The camera's folding foot is a light-metal casting, and tripod screws would soon wear a thread cut in it. Design the insert that takes them.

All heights are from the desk surface, on the insert's axis.

- Tripod screw: 1/4-20 UNC, from below, projecting up to 5.5 mm. It must be able to pass right through.
- Casting: a reamed 8 mm bore, with an upward-facing seat at 2.8 mm in a recess 10.3 mm across.
- A rubber foot pad below, from 0 to 0.5 mm, has a 9 mm hole. Only rubber may touch the desk.
- The rubber on the casting's upper face lies from 3.7 to 4.5 mm, has an 8.2 mm hole and rests against screens. The insert must stay below its top.

A screw tightened by hand pulls the insert down and tries to turn it. On a tripod it also carries the camera and 30 N pressed on the camera's head. Quantity: 150,000 a year.

The thread is used again and again, so the insert is steel. Free-cutting 11SMnPb30 can be turned, tapped, knurled and parted from bar in one chucking, then blackened.

The screw pulls downward, so the insert goes in from above and has a flange, 10 mm across and 0.8 mm thick, on the seat at 2.8 mm. Tightening draws it onto the casting; a plain knurled bush would rely on its press fit. The knurl below the flange measures 8.08 mm in the 8 mm bore and stops it turning. A chamfer at the lower end leads it in.

The body runs from 0.25 to 4.4 mm, so steel touches neither desk nor screen. This gives 4.15 mm of thread, or 3.3 turns of 1.27 mm pitch. The thread is open at both ends, so a long screw passes through.

CAD program (build123d, mm):

```python
"""Tripod nut."""

from functools import cache
from build123d import *

HINGE_Z = 2.35
KNUCKLE_R = 2.1
LEAF_Z = (HINGE_Z - KNUCKLE_R, HINGE_Z + KNUCKLE_R)
TRIPOD_THREAD = 6.35
NUT_D = 8
NUT_KNURL = 0.08
NUT_FLANGE = (10, 0.8)
NUT_SEAT_Z = 2.8


def outline(points, radius=0.0):
    """A polygon with rounded corners."""
    turn = sum(a[0] * b[1] - b[0] * a[1] for a, b in zip(points, [*points[1:], points[0]]))
    with BuildSketch() as shape:
        Polygon(*(points if turn > 0 else points[::-1]), align=None)
        if radius:
            fillet(shape.vertices(), radius)
    return shape.sketch


def turned(profile, mode=Mode.ADD, on=Plane.XY):
    """Revolves a profile of (radius, z)."""
    revolve(on.location * (Plane.XZ * outline(profile)), Axis(on.origin, on.z_dir), mode=mode)


def nut_profile():
    r, f, low, top = (NUT_D + NUT_KNURL) / 2, NUT_FLANGE[0] / 2, LEAF_Z[0], LEAF_Z[1] - 0.05
    return [(r - 0.15, low), (r, low + 0.4), (r, NUT_SEAT_Z), (f, NUT_SEAT_Z), (f, NUT_SEAT_Z + NUT_FLANGE[1]), (NUT_D / 2, NUT_SEAT_Z + NUT_FLANGE[1]), (NUT_D / 2, top)]


@cache
def make_tripod_nut():
    """Its knurl keeps it from turning, and a tripod screw draws its flange down onto the leaf."""
    outside = nut_profile()
    with BuildPart() as nut:
        turned([*outside, (TRIPOD_THREAD / 2, outside[-1][1]), (TRIPOD_THREAD / 2, outside[0][1])])
    return nut.part


result = make_tripod_nut()
```
